Please design the link between a robot's shoulder and elbow; 500 a year. The two joint bodies face each other on one axis, their port faces 281.6 mm apart. Take the first face as zero.

Each port has a 100 H7 bore, 12.3 deep, in a body 118 across. It offers 24 radial holes, countersunk for M4 screws, 5 mm inside the face, first at 7.5° from the dowel and every 15°. In the bore's floor, 46.5 from the axis and on the same side at both ends, a reamed 4.02 mm hole takes a 4 mm dowel that is pressed into the link. A rubber lip presses on the link's end face outside 114 mm; there the face must lie 0.4 mm clear of the port.

Joint torque peaks at 204 Nm and may bend or twist the link. Three leads with their plugs run through it. The folded forearm, 118 across, passes with its axis 148.4 mm away, so stay within 160 across. The surroundings are wet with coolant mist.

Stiffness matters more than strength here. A middle section 80 mm across with a 4.5 mm wall sees 204,000 × 40 / 763,000 = 11 MPa in bending, and its end moves about 0.15 mm over the free length.

The ends must grow to 118 mm, and 500 a year pays for a metal die, so I gravity cast the link in A356 with its flares and turn the ends. A sand core forms the hollow, which is wider behind the spigots than in them. Each flare runs from 80 to 118 mm over 23 mm with large radii, which leads the load into the 118 mm collar without a sharp corner. The corner between collar and spigot is sharp, but bending there is only 204,000 × 50 / 2,344,000 = 4.4 MPa, and three times that at the notch is still just 13 MPa.

The spigots are 99.99 mm across and 12.1 mm long. Being 0.2 mm short of the bore's floor, they let the link seat on its shoulder alone. Their wall is 7.5 mm, tapped right through for the 24 M4 screws. These threads lie 0.1 mm nearer the shoulder than the ports' holes, so the screw heads draw the joint shut. Outside 114 mm the face steps back 0.4 mm for the lip.

The model, in CadQuery:

```python
"""Upper tube."""

import math
import cadquery as cq

UPPER_ARM = 425
GAP = 0.4  # running gap at each seam
BAND_SEAT = 1.5  # depth of the rebate for a band
EDGE = 0.5
SEAM_PLAY = 0.01  # the spigots of the seams are H7/h6, so that the radial screws have little to close before they clamp
PRESS = 0.02  # a dowel in its reamed hole
RADIAL_DRAW = 0.1
SINK_LANDS = (0.5, 1)  # from a countersink to the socket's face, and to the shoulder, where the band seals and the tool passes
SPIGOT_SHORT = 0.2  # a tube seats on its shoulder alone


class LARGE:
    """Axes 1 to 3."""
    d, port, seam = 118, 71.7, -76.3
    # socket and spigot
    spigot_d, dowel, dowel_r = 100, 4, 46.5
    radial, radial_n, radial_sink = 4, 24, 9
    # size 25 high-torque strain wave gear with its crossed roller bearing
    spline_top, spline_d, spline_t = -75, 85, 9
    web = 5


s = LARGE
s.nose_d = s.d - 2 * BAND_SEAT
s.radial_z = -s.radial_sink / 2 - SINK_LANDS[0]
s.out_z = s.spline_top - s.spline_t - s.web
s.socket = s.seam - GAP - s.out_z
TUBE_D, TUBE_WALL, COLLAR, FLARE = 80, 4.5, 11, 34

tube_length = UPPER_ARM - 2 * s.port


def flip(p):
    """The same corner at the far end."""
    return (p[0], tube_length - p[1])


# Outside and inside of one end, from the spigot inward, and the corners that are rounded.
# The shoulder steps back for the band's lip.
r, bore = TUBE_D / 2, TUBE_D / 2 - TUBE_WALL
spigot, end = (s.spigot_d - SEAM_PLAY) / 2, SPIGOT_SHORT - s.socket
outside = [
    (spigot - EDGE, end),
    (spigot, end + EDGE),
    (spigot, 0),
    (s.nose_d / 2 - 1, 0),
    (s.nose_d / 2 - 0.5, GAP),
    (s.d / 2, GAP),
    (s.d / 2, COLLAR),
    (r, FLARE),
]
inside = [(s.spline_d / 2, end), (s.spline_d / 2, 1), (50, COLLAR - 1), (bore, FLARE - 3)]
rounds = [((s.d / 2, COLLAR), 7), ((r, FLARE), 24), (inside[1], 3), (inside[2], 5), (inside[3], 24)]

corners = outside + [flip(p) for p in outside[::-1] + inside] + inside[::-1]
section = cq.Sketch().polygon(corners + corners[:1])
for corner, radius in rounds:
    for x, z in (corner, flip(corner)):
        section = section.reset().vertices(cq.selectors.NearestToPointSelector((x, z, 0))).fillet(radius)
section.reset()

tube = cq.Workplane("XZ").placeSketch(section).revolve(360, (0, 0, 0), (0, 1, 0))

# dowel hole, with the drill's point
dowel_hole_r = (s.dowel - PRESS) / 2
dowel_end = -s.socket + s.dowel + 2
holes = (
    cq.Workplane("XZ", origin=(s.dowel_r, 0, 0))
    .polyline([
        (0, -s.socket - 0.5),
        (dowel_hole_r, -s.socket - 0.5),
        (dowel_hole_r, dowel_end),
        (0, dowel_end + dowel_hole_r * math.tan(math.radians(20))),
    ])
    .close()
    .revolve(360, (0, 0, 0), (0, 1, 0))
)

# radial threads at their major diameter, through the spigot's wall
wall = (s.spigot_d - s.spline_d) / 2 + 0.3
thread = (
    cq.Workplane("YZ", origin=(s.spigot_d / 2 - wall, 0, s.radial_z + RADIAL_DRAW))
    .circle(s.radial / 2)
    .extrude(wall + 0.5)
)
for k in range(s.radial_n):
    holes = holes.union(thread.rotate((0, 0, 0), (0, 0, 1), 180 / s.radial_n * (2 * k + 1)))

result = tube.cut(holes).cut(holes.mirror("XY", (0, 0, tube_length / 2)))
```
